Three slotted light barriers on a stage's base must sense where its table is, and this part on the table interrupts them. Its seat is a flat recess in the table's side, 10.6 mm wide and 2.1 mm deep, with two M2 threads 5 mm apart along the travel, 2.5 mm below its top edge. From the point midway between them, the 2 mm wide slots lie 7.8 mm lower; they open 1.6 mm behind the seat's plane and end 4.4 mm behind it. With the table central, the beams are at −12, 1.5 and 12 mm along the travel, and must be reached at table positions −10.5, 0 and 10.5 mm. A fixed cover stands 1.19 mm in front of the seat's plane, from 3.8 mm below the threads downwards. No load but its own weight; 1,000 a year.

All three trip points ask for an edge 1.5 mm from the middle, so the blade is 3 mm wide. Its width sets the signals directly, and laser cutting holds that well.

The part is one piece of 0.61 mm stainless sheet, cut flat and bent once. The upper plate, 10 × 5.5 mm, sits in the recess. A narrow tongue runs down from it, turns 90° on a 1 mm inside radius and points into the slots. In a 2 mm slot the blade has 0.7 mm free on each side. It enters by 2.1 mm and stops 0.7 mm short of the bottom.

The thin sheet also matters at the front, where 0.58 mm remains to the cover. Countersunk M2 heads keep the screws flush with the plate. The sheet is still thick enough for their 0.4 mm countersinks.

CAD program (CadQuery, mm):

```python
"""Sensor flag. Its seat is z = 0 and its screws lie on y = 0; the blade bends towards -z."""

import cadquery as cq

CLEARANCE = {2: 2.2, 2.5: 2.8, 3: 3.4, 4: 4.5}
FLAG_W, FLAG_TOP, FLAG_FOOT, FLAG_R = 10, 22.5, 17, 1.5
FLAG_Y = -27.9              # the floor of its recess
FLAG_T = 0.61
FLAG_SCREWS, FLAG_SCREW_Z = 5, 20.3
BLADE_W, BLADE_Z, BLADE_TIP, BLADE_BEND = 3, 12.5, -24.2, 1
BLADE_ROOT = BLADE_Z - FLAG_SCREW_Z + FLAG_T / 2 + BLADE_BEND  # where its bend begins, from the screws
SMALL_HEAD = 3

plate = (
    cq.Workplane(origin=(0, FLAG_FOOT - FLAG_SCREW_Z, 0))
    .box(FLAG_W, FLAG_TOP - FLAG_FOOT, FLAG_T, centered=(True, False, False))
    .edges("|Z and >Y")
    .fillet(FLAG_R)
)

blade = (
    cq.Workplane("YZ")
    .lineTo(BLADE_ROOT, 0)
    .tangentArcPoint((-BLADE_BEND, -BLADE_BEND))
    .lineTo(BLADE_ROOT - BLADE_BEND, FLAG_Y - BLADE_TIP)
    .line(-FLAG_T, 0)
    .lineTo(BLADE_ROOT - BLADE_BEND - FLAG_T, -BLADE_BEND)
    .tangentArcPoint((BLADE_BEND + FLAG_T, BLADE_BEND + FLAG_T))
    .lineTo(0, FLAG_T)
    .close()
    .extrude(BLADE_W / 2, both=True)
)

flag = (
    plate.union(blade)
    .faces(">Z")
    .workplane(origin=(0, 0, 0))
    .rarray(FLAG_SCREWS, 1, 2, 1)
    .cskHole(CLEARANCE[2], SMALL_HEAD, 90)
)

result = flag
```
